A starter's pinion has to crank a flywheel with 50 N m and then run ahead of its roller clutch. It has nine teeth for a 130-tooth ring gear, module 2.25, 12°, full depth, at 158.1 mm centres; up to 13 mm of their length mesh. Heights count from its rear face, which bears with 3.5 kN in a recess 24 mm across and 1.8 deep. Six 6 x 10 mm rollers, centred on 31 mm, run on it between 3 and 13.5. Two half washers of 21.5 mm bore hold it between 14.5 and 16, with 0.1 to 0.6 mm of float; they slide in sideways over a rim that ends at 15.3. A washer of 26.5 mm bore passes over the front, which ends at 32.2. Inside go two bronze bushes, 12 x 14 x 10 mm, for the shaft, whose 15 mm spline reaches up to 7.2. It drives clockwise seen from the front. We need 100,000 a year.

Teeth and roller race both need a hard skin, so the piece is 16MnCr5: cold formed, turned, milled, carburised, then ground on race, pilot and bore.

The rollers' circle fixes the race at 25 mm. It ends at 14.2, which gives 0.3 mm of float. A cone between the 23.88 mm pilot and the race spreads the rollers during assembly.

At these centres a profile shift of 0.85 closes the backlash, and thinning the teeth by 0.5 mm restores it. Tips on 25.8 mm pass the washer. Fully rounded roots leave 1.5 mm of wall over the bushes.

The groove is 3.5 mm wide, so the half washers clear the rim on their way in. Its corner behind the teeth has R1, and the tooth gaps run 0.5 mm past that wall and end in R0.5, so that no two sharp notches meet there.

Tip chamfers and a 45° chamfer on each trailing flank lead the teeth into mesh. The bore opens to 16 mm over the rear 8 mm, clear of the shaft's spline.

The part in CadQuery (millimetres):

```python
"""Pinion."""

from math import acos, cos, degrees, pi, radians, sin, tan
import cadquery as cq

EDGE = 0.5  # small chamfers and fillets
TEETH, TIP_D, FACE_WIDTH = 9, 25.8, 14.5
MODULE, PRESSURE_ANGLE, BACKLASH = 2.25, 12, 0.5
SHIFT = 0.85  # keeps the ring gear's tips on the involutes; 130 teeth run at 158.1 centres
TIP_CHAMFER_W, TIP_CHAMFER_H = 2, 1.2
SIDE_CHAMFER = 2  # at 45 degrees, on the trailing flank
SIDE_CHAMFER_FROM = 10  # inside this radius it runs out in a cone
RACE_D, RACE_L = 25, 11.2  # leaves the pinion 0.3 of end play
NECK_D, NECK_L, NECK_R = 20.5, 3.5, 1  # the groove for the half washers, and its corner behind the teeth
GAP_L, GAP_R = 15, 0.5  # the tooth gaps run on past the groove's wall and end in a radius
RELIEF_D, RELIEF_L = 16, 8  # clears the shaft's spline over the whole stroke
TOOTH_PITCH = 360 / TEETH
BASE_D = MODULE * TEETH * cos(radians(PRESSURE_ANGLE))
BUSH_D = 14
SLEEVE_L = 40
FLOOR_T = 3.8
GUIDE_D, GUIDE_L, GUIDE_PLAY = 24, 1.8, 0.12  # this recess in the floor centres the pinion's pilot and takes its thrust
FLOOR_Z = SLEEVE_L + FLOOR_T
THRUST_Z = FLOOR_Z - GUIDE_L
HOLDER_T = 1.2
CLUTCH_Z = FLOOR_Z + HOLDER_T
PILOT_D, RACE_LEAD_IN = GUIDE_D - GUIDE_PLAY, 1
RACE_Z = CLUTCH_Z - THRUST_Z
PILOT_L = RACE_Z - RACE_LEAD_IN
NECK_Z = RACE_Z + RACE_L
TEETH_Z = NECK_Z + NECK_L
PINION_L = TEETH_Z + FACE_WIDTH


def polar(radius, angle):
    return radius * cos(radians(angle)), radius * sin(radians(angle))


def flank_angle(d, teeth=TEETH, module=MODULE, pressure_angle=PRESSURE_ANGLE, shift=SHIFT, thinned=BACKLASH):
    """Half the angle that an involute tooth takes up at diameter d."""
    at_pitch = radians(pressure_angle)
    here = acos(module * teeth * cos(at_pitch) / d)
    thickness = pi / 2 + 2 * shift * tan(at_pitch) - thinned / module
    return degrees(thickness / teeth + (tan(at_pitch) - at_pitch) - (tan(here) - here))


def flank(tooth, side):
    """Points of an involute from base circle to tip; side -1 drives, side 1 trails."""
    diameters = [BASE_D + (TIP_D - BASE_D) * (k / 6) ** 2 for k in range(7)]
    return [polar(d / 2, tooth * TOOTH_PITCH + side * flank_angle(d)) for d in diameters]


def tooth_gap():
    """The room between two involute teeth, with a fully rounded root."""
    trailing, driving = flank(0, 1), flank(1, -1)
    half_gap = radians(TOOTH_PITCH / 2 - flank_angle(BASE_D))
    root = BASE_D / 2 * (1 - sin(half_gap)) / cos(half_gap)  # the root arc leaves both flanks radially
    return (
        cq.Workplane("XY", origin=(0, 0, PINION_L - GAP_L))
        .spline(trailing)
        .lineTo(*polar(TIP_D, TOOTH_PITCH / 2))
        .lineTo(*driving[-1])
        .spline(driving[::-1])
        .threePointArc(polar(root, TOOTH_PITCH / 2), trailing[0])
        .close()
        .extrude(GAP_L)
        .faces("<Z")
        .edges("not %LINE")
        .fillet(GAP_R)
    )


tip, pilot, race, neck, bore, relief = TIP_D / 2, PILOT_D / 2, RACE_D / 2, NECK_D / 2, BUSH_D / 2, RELIEF_D / 2
gap = tooth_gap()
side_chamfer = (
    cq.Workplane("YZ")
    .polyline([(0, -SIDE_CHAMFER), (2 * SIDE_CHAMFER, SIDE_CHAMFER), (-2 * SIDE_CHAMFER, SIDE_CHAMFER)])
    .close()
    .extrude(tip)
    .union(cq.Workplane(obj=cq.Solid.makeCone(0, 2 * SIDE_CHAMFER, 2 * SIDE_CHAMFER, pnt=cq.Vector(0, 0, -SIDE_CHAMFER))))
    .translate((SIDE_CHAMFER_FROM, SIDE_CHAMFER, PINION_L))
)

# pilot, race, neck and gear blank
pinion = (
    cq.Workplane("XZ")
    .moveTo(0, 0)
    .lineTo(pilot - EDGE, 0)
    .lineTo(pilot, EDGE)
    .lineTo(pilot, PILOT_L)
    .lineTo(race, RACE_Z)
    .lineTo(race, NECK_Z)
    .lineTo(neck + EDGE, NECK_Z)
    .tangentArcPoint((neck, NECK_Z + EDGE), relative=False)
    .lineTo(neck, TEETH_Z - NECK_R)
    .tangentArcPoint((neck + NECK_R, TEETH_Z), relative=False)
    .lineTo(tip, TEETH_Z)
    .lineTo(tip, PINION_L)
    .lineTo(0, PINION_L)
    .close()
    .revolve(360, (0, 0, 0), (0, 1, 0))
)

# teeth
for k in range(TEETH):
    pinion = pinion.cut(gap.rotate((0, 0, 0), (0, 0, 1), k * TOOTH_PITCH))

# bore and tip chamfer
bore_cut = (
    cq.Workplane("XZ")
    .polyline([(0, 0), (relief, 0), (relief, RELIEF_L), (bore, RELIEF_L + relief - bore),
               (bore, PINION_L - EDGE), (bore + EDGE, PINION_L), (0, PINION_L)])
    .close()
    .revolve(360, (0, 0, 0), (0, 1, 0))
)
tip_chamfer = (
    cq.Workplane("XZ")
    .polyline([(tip - TIP_CHAMFER_W, PINION_L), (tip + TIP_CHAMFER_W, PINION_L - 2 * TIP_CHAMFER_H),
               (tip + TIP_CHAMFER_W, PINION_L)])
    .close()
    .revolve(360, (0, 0, 0), (0, 1, 0))
)
pinion = pinion.cut(bore_cut).cut(tip_chamfer)

for k in range(TEETH):
    pinion = pinion.cut(side_chamfer.rotate((0, 0, 0), (0, 0, 1), k * TOOTH_PITCH))

result = pinion
```
